At the end of each arm of a multirotor, this body carries one motor above and one below on a common vertical axis. Each motor needs a 47 mm spigot bore, four M6 threads on a 72 mm circle and a 20 mm lead hole 36 mm outboard. The arm's plate closes the inboard end, 70 mm from the rotor axis, with M4 screws at 111 × 78 mm and two 3 mm dowels, which stand 5.65 mm out of the plate, at (35, 60) and (-35, -60) mm; a cap uses the same screws outboard.

The arm's 60 mm socket reaches in as far as the rotor axis. A controller of 96 × 50 × 24 mm enters from each side on a cover with M4 screws at 96 × 76 mm. The pair lifts 1.1 kN in all weathers. Plan for 200 a year.

Two motor faces, two side openings and two ends on one straight axis suit a hollow profile. A 140 mm length of 6063-T6 weighs about 1.2 kg before milling; a solid block of that size would weigh 6.1 kg. A year takes 28 m.

The width follows from the contents: socket radius 30, controller 24 and 9 mm for wires make 63 mm a side, so 126 mm. Height is 128 mm.

The wall is thick only where threads need it. The motor faces are 8 mm for the M6 screws. The corners are 13 mm for the side and end screws, and the walls round the 120 × 54 mm windows are 4 mm. The lift bends the inboard joint with 1.1 kN × 70 mm = 77 N m, or 490 N on each M4 screw.

One dowel seat is round. The other is a 4 × 3.04 mm slot that points at it, so it sets the angle without fighting the 139 mm spacing.

The part in FreeCAD (millimetres):

```python
"""Pod housing."""

import math
import FreeCAD as App
import Part
from FreeCAD import Vector

X, Y, Z = Vector(1, 0, 0), Vector(0, 1, 0), Vector(0, 0, 1)
HEAVY = 6.35
PITCH = {3: 0.5, 4: 0.7, 5: 0.8, 6: 1, 8: 1.25, 16: 1.5}
PIN_PLAY = 0.04
POD_WIDTH, POD_HEIGHT, POD_LENGTH, POD_CHAMFER = 126, 128, 140, (18, 20)
POD_ROOM = [(59, 30), (50, 33), (50, 52), (46, 56)]  # a quarter of the profile's hollow
POD_WINDOW, POD_END_SCREWS, POD_SIDE_SCREWS = (120, 54, 7), (111, 78), (96, 76)
DOWEL_D, DOWEL_LENGTH, DECK_DOWELS = 3, 12, [(35, 60), (-35, -60)]  # dowels clock the housing to its plate
DOWEL_SLOT = (4, DOWEL_D + PIN_PLAY)  # the housing's second dowel seat is a slot that points at the first: length and width
SPIGOT_D = 47
MOTOR_PCD = 72
MOTOR_WELL = 20


def turns(corners, radii):
    """The arc that rounds each inner corner of a polyline."""
    found = []
    for a, b, c, radius in zip(corners, corners[1:], corners[2:], radii):
        before, after = (b - a).normalize(), (c - b).normalize()
        half = before.getAngle(after) / 2
        reach, inward = radius * math.tan(half), (after - before).normalize()
        found.append((b - before * reach, b + inward * (radius * (1 / math.cos(half) - 1)), b + after * reach))
    return found


def cut_hole(shape, at, way, d, depth):
    return shape.cut(Part.makeCylinder(d / 2, depth, Vector(*at), way))


def cut_thread(shape, at, way, size, depth):
    """A blind tapped hole, with its tap drill three pitches deeper."""
    shape = cut_hole(shape, at, way, size, depth)
    return cut_hole(shape, at, way, size - PITCH[size], depth + 3 * PITCH[size])


def outline(points, u, v):
    """A closed outline (u, v), rounded at each corner by the radius it carries."""
    corners = [u * p[0] + v * p[1] for p in points]
    pieces = turns(corners[-1:] + corners + corners[:1], [p[2] for p in points])
    edges = []
    for (entry, middle, leave), following in zip(pieces, pieces[1:] + pieces[:1]):
        edges.append(Part.Arc(entry, middle, leave).toShape())
        edges.append(Part.LineSegment(leave, following[0]).toShape())
    return Part.Face(Part.Wire(edges))


def extrude_both(face, way, amount):
    return face.translated(way * -amount).extrude(way * (2 * amount))


def ring(pcd, count, start=0):
    return [(pcd / 2 * math.cos(a), pcd / 2 * math.sin(a)) for a in (math.radians(start + 360 * k / count) for k in range(count))]


def grid(length, width):
    return [(u * length / 2, v * width / 2) for u, v in ((1, 1), (-1, 1), (-1, -1), (1, -1))]


def quartered(quarter):
    """A whole outline from its corners in the first quadrant."""
    upper = quarter + [(-p[0], *p[1:]) for p in quarter[::-1]]
    return upper + [(p[0], -p[1], *p[2:]) for p in upper[::-1]]


POD_OUTLINE = quartered([(POD_WIDTH / 2, POD_HEIGHT / 2 - POD_CHAMFER[1], 3), (POD_WIDTH / 2 - POD_CHAMFER[0], POD_HEIGHT / 2, 3)])
POD_HOLLOW = quartered([(*p, 2) for p in POD_ROOM])
MOTOR_SCREWS = ring(MOTOR_PCD, 4, 45)
LEAD_AT = (0, MOTOR_PCD / 2)
END_THREAD = 12
DOWEL_DEPTH, DOWEL_SLOT_DEPTH = DOWEL_LENGTH - HEAVY + 1.5, DOWEL_LENGTH - HEAVY + 1
POD_END = -POD_LENGTH / 2  # the housing's face toward its plate


def dowel_slot():
    first, second = (Vector(x, POD_END, z) for x, z in DECK_DOWELS)
    length, width = DOWEL_SLOT
    along = (first - second).normalize()
    end, side = along * (width / 2), along.cross(Y) * (width / 2)
    a = second + along * ((length - width) / 2)
    b = second - along * ((length - width) / 2)
    return Part.Face(Part.Wire([
        Part.Arc(a + side, a + end, a - side).toShape(),
        Part.LineSegment(a - side, b - side).toShape(),
        Part.Arc(b - side, b - end, b + side).toShape(),
        Part.LineSegment(b + side, a + side).toShape(),
    ]))


part = extrude_both(outline(POD_OUTLINE, X, Z), Y, POD_LENGTH / 2)
part = part.cut(extrude_both(outline(POD_HOLLOW, X, Z), Y, POD_LENGTH / 2))
window = [(y, z, POD_WINDOW[2]) for y, z in grid(*POD_WINDOW[:2])]
part = part.cut(extrude_both(outline(window, Y, Z), X, POD_WIDTH))
for way in (1, -1):
    for (x, y), d in [((0, 0), SPIGOT_D), (LEAD_AT, MOTOR_WELL)] + [(p, 6) for p in MOTOR_SCREWS]:
        part = cut_hole(part, (x, y, 0), Z * way, d, POD_HEIGHT)
    for y, z in grid(*POD_SIDE_SCREWS):
        part = cut_hole(part, (0, y, z), X * way, 4, POD_WIDTH)
    for x, z in grid(*POD_END_SCREWS):
        part = cut_thread(part, (x, way * POD_LENGTH / 2, z), Y * -way, 4, END_THREAD)
part = cut_hole(part, (DECK_DOWELS[0][0], POD_END, DECK_DOWELS[0][1]), Y, DOWEL_D, DOWEL_DEPTH)
part = part.cut(dowel_slot().extrude(Y * DOWEL_SLOT_DEPTH))

result = part.removeSplitter()
Part.show(result)
```
